Between a gearbox cover and its spring-applied brake we need one piece that carries the brake and gives its lining something to rub on. One per drive, 600 a year.

Heights are from the cover's boss, positive toward the brake. The boss is 58 mm across, with a 26 mm bore to centre on and four M5 threads, 10 deep, on a 48 circle. A 17 mm shaft passes through at 3,000 rpm. The lining is a ring from 60 to 76 mm in diameter and rubs at 8 mm height; springs press it with 360 N for 8 N m of torque. Three M5 screws on an 86 circle hold the brake and reach 6 mm into your part. Seen from the brake, the cover's threads stand 18° anticlockwise from one of them. A rubber dust ring grips a 100 mm diameter over the last 2 mm.

The face is a friction surface, so the flange is plain C45, turned flat from a sawn slice and blackened. Blackened steel comes oiled, and oil on the lining would cost braking torque, so the flange is degreased before the brake goes on. It is 8 mm thick, tapped through, which takes the brake screws' 6 mm.

Everything inside the lining has to stay below the face. The four screws to the cover are therefore countersunk, and their 11.2 mm heads end at radius 29.6, just inside the lining's 30.

A spigot of 25.96 mm, 2 mm long, centres the flange in the cover's bore. The hole for the shaft is 19 mm, 1 mm clear all round.

Outside, the last 2 mm are turned down to 100 mm for the dust ring, and the 106 mm rim behind it is a shoulder that the ring butts against. The two hole patterns are turned 18° from each other, as the cover and brake ask.

CAD program (FreeCAD, mm):

```python
"""Brake flange."""

import math
import FreeCAD as App
import Part
from FreeCAD import Vector

SLIP = 0.04  # off a spigot's diameter
LEAD = 0.5  # lead-in chamfer
CLEAR = {3: 3.4, 4: 4.5, 5: 5.5, 6: 6.6, 8: 9, 10: 11}
SINK = 2.24  # head of an ISO 10642 screw, in diameters
BRAKE_D = 100
BRAKE_PCD = 86
BRAKE_TURN = 63
BRAKE_FLANGE_D, BRAKE_FLANGE_T, BRAKE_FLANGE_STEP = 106, 8, 2
BRAKE_PILOT = (26, 2)
BRAKE_FLANGE_BORE = 19
BRAKE_FLANGE_PCD = 48


def polar(r, angle):
    return r * math.cos(math.radians(angle)), r * math.sin(math.radians(angle))


def bolt_circle(pcd, count, start=0):
    return [polar(pcd / 2, start + k * 360 / count) for k in range(count)]


def half_section(*corners):
    """Section of a turned piece, from corners (diameter, z) or (diameter, z, chamfer)."""
    at, points = [Vector(c[0] / 2, 0, c[1]) for c in corners], []
    for k, corner in enumerate(corners):
        sides = (at[k - 1], at[(k + 1) % len(at)])
        points += [at[k] + (side - at[k]).normalize() * corner[2] for side in sides] if len(corner) > 2 else [at[k]]
    return Part.Face(Part.makePolygon(points + [points[0]]))


def hole(d, depth, lead=0):
    tool = Part.makeCylinder(d / 2, depth, Vector(0, 0, -depth))
    if lead:
        tool = tool.fuse(Part.makeCone(d / 2, d / 2 + lead, lead, Vector(0, 0, -lead))).removeSplitter()
    return tool


def countersunk(m, through):
    return hole(CLEAR[m], through, lead=(SINK * m - CLEAR[m]) / 2)


BRAKE_SCREWS = bolt_circle(BRAKE_PCD, 3)
BRAKE_FLANGE_HOLES = bolt_circle(BRAKE_FLANGE_PCD, 4, 45 + BRAKE_TURN)

(pilot, reach), step = BRAKE_PILOT, BRAKE_FLANGE_T - BRAKE_FLANGE_STEP
section = half_section((BRAKE_FLANGE_BORE, -reach), (pilot - SLIP, -reach, LEAD), (pilot - SLIP, 0), (BRAKE_FLANGE_D, 0, 1), (BRAKE_FLANGE_D, step, 1), (BRAKE_D, step),
                       (BRAKE_D, BRAKE_FLANGE_T, LEAD), (BRAKE_FLANGE_BORE, BRAKE_FLANGE_T, LEAD))
flange = section.revolve(Vector(0, 0, 0), Vector(0, 0, 1), 360)
holes = [hole(5, BRAKE_FLANGE_T).translated(Vector(x, y, BRAKE_FLANGE_T)) for x, y in BRAKE_SCREWS]
holes += [countersunk(5, BRAKE_FLANGE_T).translated(Vector(x, y, BRAKE_FLANGE_T)) for x, y in BRAKE_FLANGE_HOLES]

result = flange.cut(holes).removeSplitter()
Part.show(result)
```
